All the 24 V units of a driverless truck, twelve of them weighing 12 kg, are to be wired on the bench on one upright panel and then hung in the dry drive bay, 200 times a year. Each unit has two M5 ears 3 thick; the largest are two warm motor drives of 150 x 190 and a controller of 190 x 130, the other nine average 90 x 100, and there is also a circuit board on four M3 standoffs and a cable rail on M6 posts at height 1045, at the centre and 245 each side. With heights from the floor and widths from the truck's centre, the wall behind has M8 threads at ±190, 656, ±344, 1020 and ±344, 1224, each for a spacer that holds the panel 15 off the wall and has an M8 thread for its screw, battery leads come through the wall in a window 90 x 80 centred at -120, 950, and the space runs from 632 to 1280 and 365 to each side.

The panel has to hold threads, spread the drives' heat and be light enough to hang in by hand. Aluminium 5052 does all three: at 5 thick it weighs 5.7 kg, where steel would weigh 17.

It is laser-cut, 720 x 600, which fills most of the space and leaves 8 below. The corners are rounded 10.

Five millimetres gives an M5 screw six turns of thread. With the 3 mm ear, an M5 x 8 ends flush at the back, so every unit goes on from the front and nothing needs a nut behind. The board's M3 and the cable rail's M6 threads are cut the same way, all in one jig.

Six 9 mm holes match the wall's M8 threads. Four of them are near the upper corners and sides, and two are close to the lower edge. The window repeats the wall's 90 x 80, with 15 mm corners for an edge strip.

CAD program (build123d, mm):

```python
"""Electrical panel, drawn lying flat: x from the truck's centre, y up from the floor, z toward the units."""

from functools import cache
from build123d import *

LEAD_WINDOW = (-165, -75, 910, 990)
BOARD_PANEL = (-360, 360, 640, 1240)
BOARD_PANEL_T = 5
BOARD_PANEL_SCREWS_AT = [(s * x, z) for s in (-1, 1) for x, z in ((190, 656), (344, 1020), (344, 1224))]
UNITS = {  # middle x and y on the panel, width, height, depth, signal sockets
    "Steering drive": (-295, 790, 90, 140, 35, 7), "Traction drive": (-150, 790, 150, 190, 60, 5), "Pump drive": (30, 790, 150, 190, 60, 3),
    "Battery plug": (10, 950, 130, 50, 35, 0), "Main fuse": (195, 965, 100, 36, 40, 1), "Main contactor": (300, 965, 70, 110, 55, 2),
    "Converter": (-290, 1135, 90, 130, 35, 10), "Navigation controller": (-135, 1135, 190, 130, 50, 24), "Network switch": (20, 1135, 90, 130, 35, 9),
    "Wireless client": (110, 1135, 60, 100, 30, 1), "Safety controller": (205, 1145, 112, 150, 50, 27), "Horn": (305, 1135, 64, 64, 35, 1)}
EAR = 7
BOARD_AT = (-268, 945)
BOARD_HOLES = [(x, y) for x in (-73, 73) for y in (-37, 37)]
LOOM_Z = 1045
LOOM_POSTS_X = (-245, 0, 245)
SIDES = (-1, 1)
CUT = Mode.SUBTRACT


def rectangle(x0, x1, y0, y1, r=0, mode=Mode.ADD):
    with Locations(((x0 + x1) / 2, (y0 + y1) / 2)):
        RectangleRounded(abs(x1 - x0), abs(y1 - y0), r, mode=mode) if r else Rectangle(abs(x1 - x0), abs(y1 - y0), mode=mode)


def holes(d, *spots):
    with Locations(*spots):
        Circle(d / 2, mode=CUT)


def shifted(middle, spots):
    return [(middle[0] + x, middle[1] + y) for x, y in spots]


def unit_ears(name):
    """Where a unit's two screws lie, from its middle."""
    w, h = UNITS[name][2:4]
    return [(s * (w / 2 - 10), s * (h / 2 + EAR)) for s in SIDES]


@cache
def make_electrical_panel():
    with BuildPart() as panel:
        with BuildSketch():
            rectangle(*BOARD_PANEL, 10)
            rectangle(*LEAD_WINDOW, 15, CUT)
            holes(9, *BOARD_PANEL_SCREWS_AT)
            holes(5, *[spot for name in UNITS for spot in shifted(UNITS[name][:2], unit_ears(name))])
            holes(3, *shifted(BOARD_AT, BOARD_HOLES))
            holes(6, *[(x, LOOM_Z) for x in LOOM_POSTS_X])
        extrude(amount=BOARD_PANEL_T)
    return panel.part


result = make_electrical_panel()
```
